A prosthetic thumb swings through 80 degrees, driven by a hardened worm. The wheel we need sits on the thumb's side of that pair and doubles as the middle plate of a slipping clutch.

The worm has one start, module 0.6, 20 degrees pressure angle and a 6.5 mm pitch diameter. Its axis crosses 9.25 mm from the wheel's. It turns at about 470 rpm and gives up to 0.196 N m, of which some 30% gets through the mesh. We want 0.98 N m at the thumb and the swing done in 0.7 s.

The wheel turns on a 5.97 mm shoulder, squeezed with 1,330 N between a bolt head and a steel washer, both 10.4 mm across and 5 mm apart. The washer has a tongue that reaches out past the wheel's rim. The clutch slips at 1.2 to 1.8 N m, and the teeth must outlast that. 300 a year, greased.

Torque needs at least 0.98 / (0.196 x 0.3) = 17 teeth. The centre distance leaves room for 20 plain teeth, or for 19 with a profile shift of 0.5. I take 19, because the shift makes each tooth thicker. The swing then takes 0.54 s.

The blank is turned and reamed in phosphor bronze, then hobbed on its bore at the worm's lead angle of 5.3 degrees. Running it in under load beds the flanks on the harder worm. A slip at 1.8 N m puts 316 N on the teeth. I estimate up to 390 MPa at their roots, which still has to be tested.

As a clutch plate it should rub at a known radius. Both faces are recessed by 0.2 mm inside 7.5 mm, which leaves rings from 7.5 to 10.4 mm, just inside the tooth roots. On the washer's side the teeth are also cut back 0.2 mm, so that the tongue doesn't drag on them.

The model, in build123d:

```python
"""Worm wheel. Run in under load on the hardened worm, which beds its flanks; its roots bear 260 to 390 MPa when the clutch slips."""

import math
from build123d import *

MODULE = 0.6
WHEEL_TEETH = 19
WHEEL_SHIFT = 0.5
WHEEL_W = 5
WORM_PITCH_D = 6.5
BACKLASH = 0.025
CLUTCH_D = 6
CLUTCH_FACE, WHEEL_RECESS = (7.5, 10.4), 0.2  # the rings that rub lie inside the roots of the wheel's teeth


def polar(r, degrees, about=(0, 0)):
    return about[0] + r * math.cos(math.radians(degrees)), about[1] + r * math.sin(math.radians(degrees))


def round_z(d, z0, z1, at=(0, 0)):
    return Solid.make_cylinder(d / 2, z1 - z0, Plane((*at, z0)))


def cut(*tools):
    add(list(tools), mode=Mode.SUBTRACT)


WORM_LEAD = math.pi * MODULE
HELIX = math.degrees(math.atan(MODULE / WORM_PITCH_D))

pitch_r, pressure = MODULE * WHEEL_TEETH / 2, math.radians(20)
base_r, root_r, tip_r = pitch_r * math.cos(pressure), pitch_r + (WHEEL_SHIFT - 1.25) * MODULE, pitch_r + (WHEEL_SHIFT + 1) * MODULE
involute = lambda a: math.tan(a) - a
half = lambda r: math.degrees((WORM_LEAD / 2 + 2 * WHEEL_SHIFT * MODULE * math.tan(pressure) - BACKLASH) / (2 * pitch_r) + involute(pressure) - involute(math.acos(min(base_r / r, 1))))
twist = math.degrees(WHEEL_W * math.tan(math.radians(HELIX)) / pitch_r)
with BuildSketch() as teeth:
    with BuildLine():
        for k in range(WHEEL_TEETH):
            at = lambda r, s, step=0: polar(r, 360 * (k + step) / WHEEL_TEETH + s * half(r) - twist / 2)
            for s in (-1, 1):
                ThreePointArc(at(root_r, s), at(tip_r - MODULE, s), at(tip_r, s))
            Line(at(tip_r, -1), at(tip_r, 1))
            Line(at(root_r, 1), at(root_r, -1, 1))
    make_face()
with BuildPart() as wheel:
    add(Solid.extrude_linear_with_rotation(teeth.sketch.face(), (0, 0, 0), (0, 0, WHEEL_W), twist))
    cut(round_z(CLUTCH_D, -1, WHEEL_W + 1), round_z(CLUTCH_FACE[0], -1, WHEEL_RECESS), round_z(CLUTCH_FACE[0], WHEEL_W - WHEEL_RECESS, WHEEL_W + 1))
    cut(round_z(4 * tip_r, -1, WHEEL_RECESS) - round_z(CLUTCH_FACE[1], -1, 1))  # the teeth stand clear of the washer's tongue

result = wheel.part
```
